A red cap covers the open end of each elbow on a toy robot and hides the post inside. The black arm offers a round face 14.7 mm across with a bore of 11.5 mm, which narrows to 11.4 mm at 2 mm deep, and the hidden post ends 3 mm below that face. The cap doesn't turn, gets knocked on furniture, and must keep its red without paint; with two elbows a robot, the year's need is 120,000.

Knocks and no paint lead to ABS coloured right through, moulded in one straight-opening tool.

A spigot 2 mm deep centres the cap. It is 11.3 mm across, which leaves 0.1 to 0.2 mm in the bore for cement, and its end tapers to 10.7 mm as a lead-in. It stops 1 mm short of the post.

The rim is 15 mm across, so it just covers the edge of the arm's face. It rises 0.8 mm and runs into a dome of 3 mm, which lets knocks glance off.

The cap is hollow from behind. That leaves the spigot about 1.3 mm thick and the crown 2 mm, where a solid cap would be nearly 6 mm thick in the middle and would sink as it cools. The gate is at the rim.

CAD program (build123d, mm):

```python
"""Elbow cap."""

from build123d import *

ELBOW_D = 15
CUT = Mode.SUBTRACT


def spot(axis, u, v, h):
    """The point at height h along an axis; u and v are the other two coordinates, in the order x, y, z."""
    return Vector(*{"x": (h, u, v), "y": (u, h, v), "z": (u, v, h)}[axis])


def turned(axis, at, profile):
    """A solid of revolution from (diameter, height) pairs, about the line along an axis through at."""
    across = Vector(*{"x": (0, 0.6, 0.8), "y": (0.6, 0, 0.8), "z": (0.8, 0.6, 0)}[axis])
    ring = [(0, profile[0][1])] * bool(profile[0][0]) + list(profile) + [(0, profile[-1][1])] * bool(profile[-1][0])
    section = Face(Wire.make_polygon([spot(axis, *at, h) + across * (d / 2) for d, h in ring]))
    return Solid.revolve(section, 360, Axis(spot(axis, *at, 0), spot(axis, 0, 0, 1)))


def dome(axis, at, d, start, rise):
    """A spherical cap on a base of diameter d."""
    across = Vector(*{"x": (0, 0.6, 0.8), "y": (0.6, 0, 0.8), "z": (0.8, 0.6, 0)}[axis])
    foot, top = spot(axis, *at, start), spot(axis, *at, start + rise)
    rim = foot + across * (d / 2)
    arc = Edge.make_tangent_arc(top, across, rim)
    return Solid.revolve(Face(Wire([arc, Edge.make_line(rim, foot), Edge.make_line(foot, top)])), 360, Axis(foot, top - foot))


with BuildPart() as part:
    add([turned("x", (0, 0), [(10.7, -2), (11.3, -1.6), (11.3, 0), (ELBOW_D, 0), (ELBOW_D, 0.8)]), dome("x", (0, 0), ELBOW_D, 0.8, 3)])
    add(turned("x", (0, 0), [(8.8, -2.1), (8.6, 0.8), (4, 1.8)]), mode=CUT)

result = part.part
```
